- Holds the front of a powered glove down on a right hand. When the finger drives curl the fingers, their reaction lifts the glove's front edge.
- Datum on the outer face of the cloth on the hand's back: X to the fingertips, Y to the thumb, Z up.
- Starts under that cloth, which is 2 mm thick, beside the index knuckle near (67, 24).
- Passes between thumb and index finger, at Y 40.
- Ends on the palm. A loop-faced flap lies there with its outside at Z -44; a hook tape of 20 x 14 x 1 mm, centred at (-2, -8) with its length turned 40° from X toward Y, joins strap and flap.
- A soft sleeve, 40 mm long, goes round it in mid-palm.
- Load: four fingers at 0.195 N m, held over 80 mm, give 10 N.
- The wearer fastens it with one hand. Yearly need: 20,000.

With only 10 N to hold, comfort in the web of the thumb decides the size. The strap is 20 mm wide and 2 mm thick, and narrows to 16 mm where it turns toward the wrist, so its least section of 32 mm² sees 0.31 N/mm². It is laminated cloth, cut flat on a steel-rule die.

It runs 9 mm under the glove's back before it turns down; that length takes the seam. Two bends with a 5 mm inner radius and a straight of about 30 mm between them bring it round the hand's edge to the palm. From there it slants toward the wrist, at about 30° to the arm, clear of the finger roots, so the fingers can close.

The free end has 8 mm corners and reaches 3 mm past the hook tape, which leaves a lip to pull. The end stands at 29° to the arm, as the strap does. With end and tape at the brief's 40°, one corner of the tape would stick out 1.2 mm past the strap's edge on the thumb's side and couldn't be sewn down. The tape's designer is therefore asked to turn the tape to 29° too, about the end's middle at (-12, -16); its centre then lies at (-1, -10), with 2 mm of strap to spare on either side. The 266 mm² of tape carry 0.04 N/mm² in shear.

CAD program (FreeCAD, mm):

```python
"""Palm strap.

The origin lies at (67, 24, -2) from the brief's datum, on the strap's outer face. The axes are turned 101° about Z,
so X points to the thumb, dipping 3°, and Y to the wrist.
"""

import math
import FreeCAD as App
import Part
from FreeCAD import Vector

CLOTH = 2
TAPE_T = 1
WRIST_DEEP = 41
INDEX_ROLL, INDEX_R = 3, 12
INDEX_LINE = App.Placement(Vector(69, 23.5, 0), App.Rotation(Vector(0, 0, 1), 101))
STRAP_W, STRAP_R, STRAP_END, STRAP_SKEW = 20, 5, (-12, -16), 29  # the skew follows the strap's slant, so that the tape lies within its edges


def pos(x, y=0, z=0):
    return App.Placement(Vector(x, y, z), App.Rotation())


def contour(corners):
    """A flat outline from corners (x, y) or (x, y, radius)."""
    points = [Vector(corner[0], corner[1], 0) for corner in corners]
    bends = []
    for k, corner in enumerate(corners):
        point = points[k]
        if len(corner) == 2:
            bends.append([point])
            continue
        radius = corner[2]
        before = (points[k - 1] - point).normalize()
        after = (points[(k + 1) % len(points)] - point).normalize()
        half = before.getAngle(after) / 2
        setback = radius / math.tan(half)
        middle = (before + after).normalize() * (radius / math.sin(half) - radius)
        bends.append([point + before * setback, point + middle, point + after * setback])
    edges = []
    for k, bend in enumerate(bends):
        edges.append(Part.LineSegment(bends[k - 1][-1], bend[0]).toShape())
        if len(bend) == 3:
            edges.append(Part.Arc(*bend).toShape())
    return Part.Face(Part.Wire(edges))


def arc(radius, angle):
    return pos(0, 0, -radius) * App.Placement(Vector(), App.Rotation(Vector(0, 1, 0), angle)) * pos(0, 0, radius)


def rolled(angle, radius):
    return arc(radius + CLOTH, angle)


def slab(frame, length):
    box = Part.makeBox(length, STRAP_W, CLOTH, Vector(0, 0, -CLOTH))
    return box.transformed(frame.toMatrix())


def roll(frame, angle, radius):
    section = Part.Face(Part.makePolygon([
        Vector(0, 0, 0), Vector(0, STRAP_W, 0), Vector(0, STRAP_W, -CLOTH), Vector(0, 0, -CLOTH), Vector(0, 0, 0),
    ]))
    solid = section.revolve(Vector(0, 0, -radius - CLOTH), Vector(0, 1, 0), angle)
    return solid.transformed(frame.toMatrix())


FLAP_DEEP = WRIST_DEEP + TAPE_T + CLOTH
STRAP_SEAT = INDEX_LINE * rolled(INDEX_ROLL, INDEX_R) * pos(0, 2, -CLOTH)


def palm_strap():
    """Sewn under the wrap beside the index, round the web of the thumb and across the palm."""
    first = pos(10)
    wall_start = first * rolled(90 - INDEX_ROLL, STRAP_R)
    top = (STRAP_SEAT * wall_start).Base.z
    wall = FLAP_DEEP + TAPE_T + CLOTH + top - STRAP_R - CLOTH
    second = wall_start * pos(wall)
    palm = second * rolled(90, STRAP_R)

    worn = STRAP_SEAT * palm
    end = App.Placement(Vector(*STRAP_END, worn.Base.z), App.Rotation(Vector(0, 0, 1), STRAP_SKEW))
    tips = []
    for y in (STRAP_W / 2, -STRAP_W / 2):
        tip = worn.inverse().multVec(end.multVec(Vector(0, y, 0)))
        tips.append((tip.x, tip.y, 8))
    outline = contour([(0, 0), (14, 0, 12), tips[1], tips[0], (4, STRAP_W, 3), (0, STRAP_W)])
    across = outline.extrude(Vector(0, 0, -CLOTH)).transformed(palm.toMatrix())

    return slab(pos(1), 9).multiFuse([
        roll(first, 90 - INDEX_ROLL, STRAP_R),
        slab(wall_start, wall),
        roll(second, 90, STRAP_R),
        across,
    ]).removeSplitter()


result = palm_strap()
Part.show(result)
```
